- Hand lever of a quarter-turn valve; 20,000 a year.
- Datum: stem axis, and the top of the nut that the lever rests on. The pipe's axis is 41.5 mm below; x runs along the open lever.
- Stem: 12 mm, two flats 8 mm apart and parallel to x, ending 15.5 mm up. A 1 mm washer and a 4 mm nut clamp the lever from above.
- Stop post: x = -12 to -18, y = -12 to about -23 at the lever's height, up to 7.5 mm. The lever must rest on its y = -12 face when open and, after 90° clockwise, on its x = -12 face.
- A 1.2 mm thick plastic grip covers the outer end.
- Pipe 33.4 mm outside; 35 mm of finger room under the grip.
- Reach with grip: 140 mm at most.
- 10 N m in use; a 250 N shove 93 mm out.
- Outdoors, wet.

Both stop faces are 12 mm from the stem, so a 24 mm wide pad meets each of them exactly a quarter turn apart. The pad is 36 mm long; up to its rounded corner, its tail lies along 4.6 mm of the post's 6 mm depth.

A flat lever would leave only 24 mm over the pipe. The strip therefore rises 18.5 mm at 30°, which gives 42 mm under the grip.

It is 304 strip, 4 mm thick, pierced, bent and parted in a die, then tumbled. The bends have a 5 mm inside radius, over one thickness. The arm is 18 mm wide; where it leaves the pad, the shove bends it edgewise at 250 × 75/(4 × 18²/6) = 87 MPa.

The keyed hole has 0.1 mm of play a side. At 10 N m its edges bear up to about 190 MPa on the stem's flats, just under yield. The full shove against a seized valve would bruise them.

The model, in OpenSCAD:

```openscad
// Handle.

$fn = 96;

STEM_D = 12;
STEM_FLATS = 8;
PLAY = 0.1;
HANDLE_T = 4;
HANDLE_W = 18;
REACH = 123;
PAD_L = 36;
PAD_W = 24;
PAD_R = 1.4;
TIP_R = 2;
CRANK_X = 20.5;
CRANK_RISE = 18.5;
CRANK_ANGLE = 30;
CRANK_R = 5;
CRANK_END = CRANK_X + CRANK_RISE / tan(CRANK_ANGLE);

height = CRANK_RISE + HANDLE_T;
eps = 0.01;

function arc(center, r, from, to) =
    let (steps = ceil($fn * abs(to - from) / 360))
    [for (i = [0:steps])
        let (a = from + (to - from) * i / steps)
        center + r * [cos(a), sin(a)]];

// The flat-sided hole that fits the stem.
module keyed_hole() {
    intersection() {
        circle(r = STEM_D / 2 + PLAY);
        square([2 * STEM_D, STEM_FLATS + 2 * PLAY], center = true);
    }
}

// Strip bent along the crank, with that inside radius.
module bent_strip(radius, thickness, width) {
    top = CRANK_RISE + thickness;
    outer = radius + thickness;
    setback = (radius + thickness / 2) * tan(CRANK_ANGLE / 2);
    first = [CRANK_X - setback, outer];
    second = [CRANK_END + setback, CRANK_RISE - radius];

    rotate([90, 0, 0])
        linear_extrude(width, center = true)
            polygon(concat(
                [[-PAD_L, 0]],
                arc(first, outer, -90, CRANK_ANGLE - 90),
                arc(second, radius, CRANK_ANGLE + 90, 90),
                [[REACH + 1, CRANK_RISE], [REACH + 1, top]],
                arc(second, outer, 90, CRANK_ANGLE + 90),
                arc(first, radius, CRANK_ANGLE - 90, -90),
                [[-PAD_L, thickness]]
            ));
}

module rounded(r) {
    offset(r = r) offset(delta = -r) children();
}

module arm() {
    rounded(TIP_R)
        translate([0, -HANDLE_W / 2])
            square([REACH, HANDLE_W]);
}

module outline() {
    // Fillets the inner corners between pad and arm.
    offset(r = -PAD_R) offset(delta = PAD_R) {
        rounded(PAD_R) square([PAD_L, PAD_W], center = true);
        arm();
    }
}

module handle() {
    intersection() {
        translate([0, 0, -eps])
            linear_extrude(height + 2 * eps)
                difference() {
                    outline();
                    keyed_hole();
                }
        bent_strip(CRANK_R, HANDLE_T, 2 * PAD_W);
    }
}

handle();
```
